Emergency stop buttons on a robot's cabinet get knocked by passing trolleys, so ours must sit below the surface. Please design the side wall of that recess.

Measure depth from the cabinet's outer face. The skin is 1.5 mm sheet steel with a round opening of 67 mm. The button's head is 44 mm across and its top stands 23 mm above the panel that it is mounted on. That panel is a 1.5 mm steel disc, cut to suit your part, which closes the recess at the back. The head must not stand out past the outer face, yet a hand has to reach round it to twist it free.

A blow with the palm puts 250 N on the button. There is 100 mm of room behind the skin. Two per cabinet, 300 a year.

A short length of round tube gives the wall in one saw cut, where a deep-drawn cup would need a tool that 300 pieces a year don't repay. It is S235, so that it welds to the skin in front and to the disc behind, and it is coated after welding.

The bore is 67 mm, the same as the skin's opening, so the recess has no step to catch dirt or a glove. That leaves 11.5 mm all round the head for fingertips. The wall is 1.5 mm, like the sheets on either side, so weld heat spreads evenly. Outside diameter: 70 mm.

Length follows from the button. The tube's 22 mm and the skin's 1.5 mm put the panel 23.5 mm deep, and the 23 mm head ends 0.5 mm below the surface. A 250 N blow over the ring's 323 mm² is less than 1 N/mm².

The model, in CadQuery:

```python
"""Stop cup. z = 0 is the end on the disc, 23.5 mm behind the cabinet's outer face, and z runs outward."""

import cadquery as cq

STOP_CUP = (70, 22)

bore = STOP_CUP[0] - 3
outside = STOP_CUP[0]
height = STOP_CUP[1]

washer = cq.Workplane("XY").circle(outside / 2).circle(bore / 2).extrude(height)

result = washer
```
